This plate carries an aircraft servo on four 10-32 bolts on a 79 mm square; 1,500 a year. From its centre (u, v), in mm, it locates an output bearing, Ø19 with a flange on the inner side, at (13.5, −12.5), loaded with 630 N; a Ø8 flanged bush at (2, 12.5); four spacers with Ø7.98 × 1.2 spigots at (−15, 36), (36, 15), (0, −37.5) and (−37, 18); and two M3 guard screws at (−7.6, −15.1) and (34.6, −9.9). Nothing may stand proud of the front face at the spacers.

It must also stop a swinging Ø8 axle head, with up to 257 N, exactly 29.4 mm from the bearing's axis, which is the centre distance of two gears, at (−15.25, −6.35). The head's end is 1.5 mm behind the front face, and it retreats to (−17.2, −4.3). The footprint is limited to 105 × 105 mm.

The distance from bearing to stop sets a gear mesh, so both belong in one piece and one set-up. I mill the plate from 3.2 mm 6061-T6 sheet, 95 mm square.

The stop is a blind bore, Ø13 and 2.2 deep, centred 2.5 mm beyond the head's working place on the line from the bearing. The head meets the wall there, and has 0.9 mm of room all round when it has retreated. The floor is 1 mm thick and 0.5 mm clear of the head. The bore's mouth has no chamfer, because the head reaches only 1.7 mm into it and every tenth of contact counts.

The spacer seats are 1.3 deep, 0.1 more than the spigots, so the spacers' shoulders bear on the plate. Countersinks on the front take flush M3 screws. The bearing, bush and spacer seats have 0.3 mm lead-ins on the inner side, from which those parts are fitted.

The part in CadQuery (millimetres):

```python
"""Base plate."""

import math
import cadquery as cq


def polar(radius, angle, centre=(0, 0)):
    return centre[0] + radius * math.cos(math.radians(angle)), centre[1] + radius * math.sin(math.radians(angle))


def heading(start, end):
    return math.degrees(math.atan2(end[1] - start[1], end[0] - start[0]))


def corner_angle(a, b, opposite):
    """The angle between the sides a and b of a triangle."""
    return math.degrees(math.acos((a * a + b * b - opposite * opposite) / (2 * a * b)))


LEAD_IN = 0.3
SCREW = 3
SCREW_HOLE = 3.4
SUNK_HEAD = 6.72  # ISO 10642 M3
PLATE, PLATE_T, PLATE_R = 95, 3.2, 4
BOLT_PITCH, BOLT_HOLE = 79, 5  # four 10-32 UNF airframe bolts
OUTPUT = (13.5, -12.5)
MOTOR = (2, 12.5)
SPACERS = [(-15, 36), (36, 15), (0, -37.5), (-37, 18)]
FOOT_SEAT = 8
FOOT_SEAT_DEPTH = 1.3
MODULE = 0.7
PINION_Z, IDLER_Z, IDLER_PINION_Z, GEAR_Z = 23, 50, 26, 58
ARM_L = MODULE * (PINION_Z + IDLER_Z) / 2
IDLER_TO_GEAR = MODULE * (IDLER_PINION_Z + GEAR_Z) / 2
ARM_ANGLE = heading(MOTOR, OUTPUT) - corner_angle(ARM_L, math.dist(MOTOR, OUTPUT), IDLER_TO_GEAR)
IDLER = polar(ARM_L, ARM_ANGLE, MOTOR)
BUSH_D = 8
AXLE_HEAD = 8
STOP_D, STOP_DEPTH = 13, 2.2
STOP = polar((STOP_D - AXLE_HEAD) / 2, heading(OUTPUT, IDLER), IDLER)
BEARING_D = 19
BEARING_FIT = 0.01
BEARING_SEAT = BEARING_D + BEARING_FIT
CAPSTAN_D = 35
GUARD_D = 6.5
GUARD_GAP = 0.5
GUARD_ANGLES = (187, 7)
GUARDS = [polar(CAPSTAN_D / 2 + GUARD_GAP + GUARD_D / 2, a, OUTPUT) for a in GUARD_ANGLES]

# bearing, bush and spacer seats, with a lead-in on their top rims
plate = (
    cq.Workplane("XY")
    .box(PLATE, PLATE, PLATE_T, centered=(True, True, False))
    .edges("|Z")
    .fillet(PLATE_R)
    .faces(">Z")
    .workplane(origin=(0, 0, 0))
    .pushPoints([OUTPUT])
    .hole(BEARING_SEAT)
    .pushPoints([MOTOR])
    .hole(BUSH_D)
    .pushPoints(SPACERS)
    .circle(FOOT_SEAT / 2)
    .cutBlind(-FOOT_SEAT_DEPTH)
    .faces(">Z")
    .edges("%CIRCLE")
    .filter(lambda e: e.IsClosed())
    .chamfer(LEAD_IN)
)

# bolt holes, guard screws and the stop pocket
plate = (
    plate.faces(">Z")
    .workplane(origin=(0, 0, 0))
    .pushPoints(BOLTS := [(u * BOLT_PITCH / 2, v * BOLT_PITCH / 2) for u, v in ((-1, -1), (1, -1), (1, 1), (-1, 1))])
    .hole(BOLT_HOLE)
    .pushPoints(GUARDS)
    .hole(SCREW)
    .pushPoints([STOP])
    .circle(STOP_D / 2)
    .cutBlind(-STOP_DEPTH)
)

# spacer screws, sunk from below; the YX plane faces down and swaps x and y
plate = (
    plate.copyWorkplane(cq.Workplane("YX"))
    .pushPoints([(y, x) for x, y in SPACERS])
    .cskHole(SCREW_HOLE, SUNK_HEAD, 90)
)

result = plate
```
